Two connection boxes with the same rim and screws, at the robot's base, each close against a painted steel plate, and the joint must pass IP64. Work from the box's centre. Its machined rim is 220 by 146 mm outside, with an opening 178 mm wide and 136 mm high. The plate is flat for 100 mm to each side and curves away beyond that. Four M5 screws pull the box on, at 97 mm to each side and 60 mm above and below. Oil mist and coolant get on it, and the boxes are opened for service now and then. Each robot takes two seals, so 1,600 a year.

Both faces are flat, so a flat sheet gasket is enough, and needs no groove in either part. NBR stands oil mist and coolant. I take 1.5 mm sheet, to be squeezed by a fifth to 1.2 mm, which takes up paint and small waves in the plate.

The outline is 208 by 146 mm and the opening 180 by 132 mm. That gives 14 mm bands at the sides, where the screws pass, and 7 mm bands above and below, where the rim is only 5 mm wide: it presses on 5 mm of each band, and the inner 2 mm stand free in the opening. The 5.5 mm screw holes sit in the middle of the side bands with 4.25 mm of rubber on each side. The inner strip is the one that seals, and it lies wholly on the flat of the plate.

All corners are rounded to 6 mm, so a steel-rule die cuts outline, opening and holes from the roll in one stroke.

The model, in CadQuery:

```python
"""Box gasket. Drawn free; the box's screws squeeze it by a fifth"""

import cadquery as cq

CLEARANCE = {3: 3.4, 4: 4.5, 5: 5.5, 6: 6.6, 8: 9, 10: 11, 12: 13.5, 16: 18, 20: 22}
BOX_HEIGHT = 146
BOX_MOUTH = 90
GASKET_T = 1.5


def grid(xs, ys):
    return [(x, y) for x in xs for y in ys]


def oblong(width, height, r):
    return cq.Sketch().rect(width, height).vertices().fillet(r)


BOX_HOLES = grid((-97, 97), (-60, 60))
GASKET_PLAN, GASKET_OPENING = oblong(2 * 104, BOX_HEIGHT, 6), oblong(2 * BOX_MOUTH, BOX_HEIGHT - 2 * 7, 6)

opening = cq.Workplane("XY").placeSketch(GASKET_OPENING).extrude(GASKET_T)
holes = cq.Workplane("XY").pushPoints(BOX_HOLES).circle(CLEARANCE[5] / 2).extrude(GASKET_T)

gasket = cq.Workplane("XY").placeSketch(GASKET_PLAN).extrude(GASKET_T).cut(opening).cut(holes)

result = gasket
```
